Two of these, 23 mm apart, guard the camera on a quadcopter's nose; 1,000 a year. One piece must serve left and right.

Datum: frame centre, y to the tail, z up, mm. It stands on a deck with its top at z 9.5 and front end at y −54.2. M3 screws rise 5.5 above the deck at y −47.5 and −37.5. Behind y −32.7 it carries a 2.5 mm plate with its underside at z 29.5; an M3 screw reaches 3.5 below that at y −26.5. Three 5 mm standoffs with M3 threads tie the pair.

The camera hangs on M2 side screws and tilts 10 to 40 degrees. It is 19 high and reaches 8 behind the screws; its 14 mm lens reaches 20 ahead and must stay inside the outline.

Stay below z 52. A landing puts 150 N down on the crown. Keep it light; it gets wet.

Three screws enter the piece edgewise, which a laminate would not hold without splitting. Aluminium 7075-T6 plate 5 mm thick takes M3 threads with 1 mm of metal on each side, and anodising protects it from damp.

The camera hole is at y −49, z 22.5. That is 13 mm above the deck, while the camera's lower rear corner swings on 12.4 mm. The front edge runs outside the lens at every tilt. The standoffs sit at nose, crown and rear, and the crown tops out at z 46.5.

Two windows save over 5 g a side. The web between them keeps 4.4 mm beside the camera hole; even the whole 150 N would press it with only 7 MPa.

Foot and ledge are steps in the outline, so one milling pass cuts them. Small drilled reliefs clear their inside corners for the plates. The three standoff holes have lead-ins on both faces, so the same piece works on either side.

The model, in build123d:

```python
"""Cage side. The same piece left and right."""

import math
from build123d import *

def polar(radius, angle):
    return radius * math.cos(math.radians(angle)), radius * math.sin(math.radians(angle))


def lobe(centre, radius, first, last):
    """The corner that is rounded about centre, between edges that face the angles first and last."""
    x, y = polar(radius / math.cos(math.radians(last - first) / 2), (first + last) / 2)
    return centre[0] + x, centre[1] + y, radius


BRACE_T, ARM_T, MAIN_T, BAY_H, TOP_T = 2, 5, 2.5, 20, 2.5
Z_ARM = BRACE_T
Z_MAIN = Z_ARM + ARM_T
Z_DECK = Z_MAIN + MAIN_T
Z_TOP = Z_DECK + BAY_H
Z_ROOF = Z_TOP + TOP_T
M3, M3_PITCH, M3_HOLE = 3, 0.5, 3.2
HOLE_MOUTH, THREAD_MOUTH = 3.8, 3.4  # 90 degree lead-ins where a screw enters
TAP_DRILL, TAP_RUN_OUT, DRILL_POINT = M3 - M3_PITCH, 3 * M3_PITCH, 118
CAGE_T = 5
CAGE_FEET_Y, CAGE_LEDGE_SCREW_Y = (-47.5, -37.5), -26.5
NOSE_Y, TOP_SHOULDER_Y = -54.2, -32.7
NOSE_BAR, CROWN_BAR, REAR_BAR = (-72.3, 14.5), (-54.4, 42.5), (-40.8, 34)
CROSS_STANDOFFS = [NOSE_BAR, CROWN_BAR, REAR_BAR]
CROWN_R, CAGE_EDGE, CAGE_PLAY = 4, 0.3, 0.3
CAGE_CHIN_Y, CAGE_STEP_Y = NOSE_Y - CAGE_PLAY, TOP_SHOULDER_Y - CAGE_PLAY
CAGE_RELIEF_INSET = 0.6  # the camera hole's drill relieves the inside corners of foot and ledge
CAGE_RELIEFS = [(CAGE_CHIN_Y + CAGE_RELIEF_INSET, Z_DECK - CAGE_RELIEF_INSET), (CAGE_STEP_Y + CAGE_RELIEF_INSET, Z_TOP + CAGE_RELIEF_INSET)]
CAMERA_PIVOT, CAMERA_HOLE = (-49, 22.5), 2.2
CAGE_FRONT = [(-30.5, 32, 6), lobe(CROWN_BAR, CROWN_R, 57, 130), (-70.4, 34.3, 36), lobe(NOSE_BAR, 3.8, 164, 245), (-65, Z_MAIN, 4)]
CAGE_BACK_Y = -22.5  # the back of the cage, under the top plate
CAGE_BACK = [(-35, Z_MAIN, 2), (CAGE_BACK_Y, 22, 4), (CAGE_BACK_Y, Z_ROOF, 1)]
CAMERA_WINDOW = [(-66, 19.5, 3), (-62.3, 13, 2.5), (-52, 13, 2), (-52, 25.5, 6), (-56.5, 36.5, 1.7), (-62, 28, 20)]
REAR_SILL_Z = 15.5  # the rear foot screw's hole runs through this sill
REAR_WINDOW = [(-43.2, REAR_SILL_Z, 2), (-34, REAR_SILL_Z, 2), (-29, 21.4, 2), (-53, 36.4, 1.7), (-46.5, 26, 6)]
FOOT_THREAD, LEDGE_THREAD = 7, 4.5


def on_top(places, z):
    return [Pos(x, y, z) for x, y in places]


def underneath(places, z=0):
    return [Pos(x, y, z) * Rot(180, 0, 0) for x, y in places]


def outline(corners):
    """A face of straight edges, each corner rounded by its radius."""
    points, arcs = [Vector(x, y) for x, y, _ in corners], []
    for k, (point, (_, _, radius)) in enumerate(zip(points, corners)):
        before, after = (point - points[k - 1]).normalized(), (points[(k + 1) % len(points)] - point).normalized()
        setback = radius * math.tan(math.radians(before.get_angle(after)) / 2)
        arcs.append((point - before * setback, point + after * setback, before))
    with BuildSketch(mode=Mode.PRIVATE) as sketch:
        with BuildLine():
            for k, (start, end, heading) in enumerate(arcs):
                Line(arcs[k - 1][1], start)
                if start != end:
                    TangentArc(start, end, tangent=heading)
        make_face()
    return sketch.face()


def tapped_hole(thread):
    """The room of a blind M3 hole along +z: mouth, thread, run-out and drill point."""
    drilled, point = thread + TAP_RUN_OUT, TAP_DRILL / 2 / math.tan(math.radians(DRILL_POINT / 2))
    with BuildPart(mode=Mode.PRIVATE) as hole:
        with BuildSketch(Plane.XZ):
            Polygon((0, 0), (THREAD_MOUTH / 2, 0), (M3 / 2, (THREAD_MOUTH - M3) / 2), (M3 / 2, thread),
                    (TAP_DRILL / 2, thread), (TAP_DRILL / 2, drilled), (0, drilled + point), align=None)
        revolve(axis=Axis.Z)
    return hole.part


def cage_profile():
    """Outline and windows of a cage side. Its x and y are the frame's y and z."""
    with BuildSketch(mode=Mode.PRIVATE) as profile:
        add(outline(CAGE_FRONT + CAGE_BACK))
        add(outline(CAMERA_WINDOW), mode=Mode.SUBTRACT)
        add(outline(REAR_WINDOW), mode=Mode.SUBTRACT)
        # Foot behind the chin for the main plate, ledge behind the step for the top plate
        with Locations((CAGE_CHIN_Y, Z_DECK)):
            Rectangle(-CAGE_CHIN_Y, Z_DECK, align=(Align.MIN, Align.MAX), mode=Mode.SUBTRACT)
        with Locations((CAGE_STEP_Y, Z_TOP)):
            Rectangle(-CAGE_STEP_Y, BAY_H, align=Align.MIN, mode=Mode.SUBTRACT)
    return profile.face()


with BuildPart() as side:
    extrude(cage_profile(), amount=CAGE_T / 2, both=True)
    chamfer([edge for face in side.faces().filter_by(Axis.Z) for edge in face.edges()], CAGE_EDGE)
    with Locations(on_top(CROSS_STANDOFFS, CAGE_T / 2) + underneath(CROSS_STANDOFFS, -CAGE_T / 2)):
        CounterSinkHole(M3_HOLE / 2, HOLE_MOUTH / 2, counter_sink_angle=90)
    with Locations(CAMERA_PIVOT, *CAGE_RELIEFS):
        Hole(CAMERA_HOLE / 2)
    with Locations([Pos(y, Z_DECK) * Rot(-90, 0, 0) for y in CAGE_FEET_Y]):
        add(tapped_hole(FOOT_THREAD), mode=Mode.SUBTRACT)
    with Locations(Pos(CAGE_LEDGE_SCREW_Y, Z_TOP) * Rot(90, 0, 0)):
        add(tapped_hole(LEDGE_THREAD), mode=Mode.SUBTRACT)

result = side.part
```
